A cold frame's lid is propped by a stay on each side, at 12 or 40 degrees above shut. The stay must hold the lid up and also down. It is worked by hand, without tools.

It turns on a 4 mm pivot on the lid's side, 262 mm from the hinge. The pivot's shoulder is 2.2 mm long and also holds a wave washer, 1 mm high when free, which should drag on the stay so that it stays where it is put.

It hooks onto a fixed 4 mm pin on the side wall, with an 8 mm head. At the two settings the pin is 105 and 181 mm from the pivot. With the lid shut, the stay lies along the lid's side toward the hinge. The pin's centre is then 11.5 mm below the line through the pivot, and the stay must clear its head.

Loads along the stay: 9 N push from the lid's weight, 37 N pull in a gust. Outdoors in rain; 120,000 a year.

A flat strip with two open notches does the job without moving parts. It is blanked from 1.5 mm DC01 steel, tumbled and zinc plated. That thickness leaves 0.7 mm on the shoulder, so the washer is squeezed by 0.3 mm.

The strip is 12 mm wide, which clears the pin's head by 1.5 mm when folded, and 195 mm long.

Each notch has a 4.4 mm throat with rounded corners, and ends in a 5.4 mm seat. Under push or pull the pin moves into one side of the seat, behind the throat's edge, so the stay cannot swing off under load.

The seats lie 1.5 mm off the strip's middle, which leaves a back of 4.8 mm. The 37 N pull acts 5.1 mm beside that back's centre: 33 MPa of bending plus 5 MPa of tension, far below the steel's yield. The pivot's eye is 4.2 mm.

CAD program (OpenSCAD, mm):

```openscad
// Stay.

$fn = 96;

STAY_LEN = 195;
STAY_W = 12;
STAY_T = 1.5;
STAY_R = 2;
NOTCHES = [105, 181];
THROAT = 4.4;
SEAT_D = 5.4;
LEAD_IN = 1.5;
NOTCH_OFF = 1.5;    // off the stay's middle, for a stronger back
EYE_D = 4.2;

eps = 0.01;

module body() {
    end = STAY_LEN - STAY_W / 2;
    difference() {
        hull() {
            circle(d = STAY_W);
            for (y = [-1, 1])
                translate([end - STAY_R, y * (STAY_W / 2 - STAY_R)])
                    circle(r = STAY_R);
        }
        circle(d = EYE_D);
    }
}

// The mouth of a notch, rounded out to the stay's edge.
module lead_in() {
    w = THROAT + 2 * LEAD_IN;
    translate([0, -STAY_W / 2])
        difference() {
            translate([-w / 2, -eps])
                square([w, LEAD_IN + eps]);
            for (x = [-1, 1])
                translate([x * w / 2, LEAD_IN])
                    circle(r = LEAD_IN);
        }
}

module notch() {
    translate([0, -NOTCH_OFF])
        circle(d = SEAT_D);
    translate([0, -NOTCH_OFF - STAY_W / 2])
        square([THROAT, STAY_W], center = true);
    lead_in();
}

// The pivot is at the origin. Both notches end in a seat that is wider than
// their throat, so a load draws the catch in.
module stay() {
    linear_extrude(STAY_T)
        difference() {
            body();
            for (x = NOTCHES)
                translate([x, 0])
                    notch();
        }
}

stay();
```
